Between a gripper's cylinder and its cap, one flat seal must keep 6.5 bar of slightly oily air from leaking out, and keep two 2.5 mm air passages apart from the cylinder. Measured from the cylinder's axis, the passages cross the joint at X ±18, Y 12, four M4 screws at ±14.3, ±17 and two 2 mm pins at ±16, −12.5; the cylinder's mouth is 35.9 mm across, and a 6 mm relief in the cap is centred at X −16.5. The seal lies in a recess in the cap, 0.75 deep and 48 across with 10 mm ears round the passages, cut off by the cap's edges at 44 x 42, and the cap closes metal to metal. The yearly need is 800.

Because the cap closes on metal, the sheet's thickness alone sets the squeeze. Calibrated 1.0 mm nitrile in a 0.75 recess is pressed by a quarter, and nitrile stands the oil in the air. Laser cutting needs no punch at 800 a year.

Squeezed rubber has to go somewhere. The outline is therefore 46.6 across in the 48 recess and stays 0.4 inside the cap's edges. The passage holes are 3.5, half a millimetre larger all round than the drillings, so the bulge does not choke them.

Ears 7.6 across carry the seal round the passages and leave at least 1.85 mm of rubber about each hole. The 36 mm bore clears the cylinder's mouth. At the cap's relief the supported band narrows to 2.1 mm. Two 2.1 mm holes locate the sheet on the off-centre pins, so the ears always meet their passages.

The model, in CadQuery:

```python
"""Cap gasket."""

import cadquery as cq

WIDTH = 42
PIN_X = 16
PIN_Y = -12.5
RISER_X = 18
RISER_Y = 12  # the risers cross the cap's joint where the gasket is widest
CAP_LENGTH = 44
CAP_SCREW_X, CAP_SCREW_Y, CAP_SCREW_HOLE_D = 14.3, 17, 4.3
GASKET_D, GASKET_BORE_D, GASKET_THICKNESS = 46.6, 36, 1
GASKET_EAR_D, GASKET_HOLE_D, GASKET_PIN_HOLE_D = 7.6, 3.5, 2.1  # the risers' holes leave the squeezed rubber room to bulge
GASKET_SET_BACK = 0.4


def pair(x, y):
    return [(-x, y), (x, y)]


def four(x, y):
    return [(-x, -y), (x, -y), (x, y), (-x, y)]


outline = cq.Workplane("XY").rect(
    CAP_LENGTH - 2 * GASKET_SET_BACK, WIDTH - 2 * GASKET_SET_BACK
).extrude(GASKET_THICKNESS)

gasket = (
    cq.Workplane("XY")
    .circle(GASKET_D / 2)
    .extrude(GASKET_THICKNESS)
    .pushPoints(pair(RISER_X, RISER_Y))
    .circle(GASKET_EAR_D / 2)
    .extrude(GASKET_THICKNESS)
    .intersect(outline)
    .pushPoints([(0, 0)])
    .circle(GASKET_BORE_D / 2)
    .cutBlind(GASKET_THICKNESS)
    .pushPoints(pair(RISER_X, RISER_Y))
    .circle(GASKET_HOLE_D / 2)
    .cutBlind(GASKET_THICKNESS)
    .pushPoints(four(CAP_SCREW_X, CAP_SCREW_Y))
    .circle(CAP_SCREW_HOLE_D / 2)
    .cutBlind(GASKET_THICKNESS)
    .pushPoints(pair(PIN_X, PIN_Y))
    .circle(GASKET_PIN_HOLE_D / 2)
    .cutBlind(GASKET_THICKNESS)
)

result = gasket
```
